Background: the deck and roof of a 223 g quadcopter are held apart by four pillars, with circuit boards and a camera between them.

Requirements:
- Deck and roof faces 23 mm apart, parallel.
- An M2 screw enters each end on the axis, 4.0 mm deep from the deck and 3.8 mm from the roof.
- The side of the camera's body passes 2 mm from the axis of the front two pillars.
- The roof carries an action camera that presses down with 2.2 N in hard flight; falls from 2 m load the pillars endwise and sideways.
- Roof screws are undone for repairs.
- Low mass; dry outdoor use.
- 12,000 a year.

With the camera 2 mm from the axis, the post must be under 4 mm across. I use 3.5 mm drawn bar in 6061-T6, which clears the camera by 0.25 mm and leaves 0.75 mm of wall round an M2 thread. The bar's own surface stays as the outside, so the work is sawing to length, then facing, drilling and tapping each end in a collet.

The threads are 5.5 mm deep, so neither screw bottoms before its head clamps. The tap drill goes on to 6.8 mm for the tap's lead, and 9.4 mm of solid bar remains in the middle. Both ends have a 0.2 mm chamfer and sit flat on the plates. Black anodising protects the surface.

CAD program (CadQuery, mm):

```python
"""Post."""

import cadquery as cq

M2 = 2
M2_PITCH = 0.4
POST_D, POST_L, POST_THREAD, POST_DRILLED, POST_CHAMFER = 3.5, 23, 5.5, 6.8, 0.2

post = (
    cq.Workplane("XY")
    .circle(POST_D / 2)
    .extrude(POST_L)
    .edges("%CIRCLE")
    .chamfer(POST_CHAMFER)
)
for end in (">Z", "<Z"):
    post = (
        post.faces(end)
        .workplane(origin=(0, 0, 0))
        .cboreHole(M2 - M2_PITCH, M2, POST_THREAD, POST_DRILLED)
    )

result = post
```
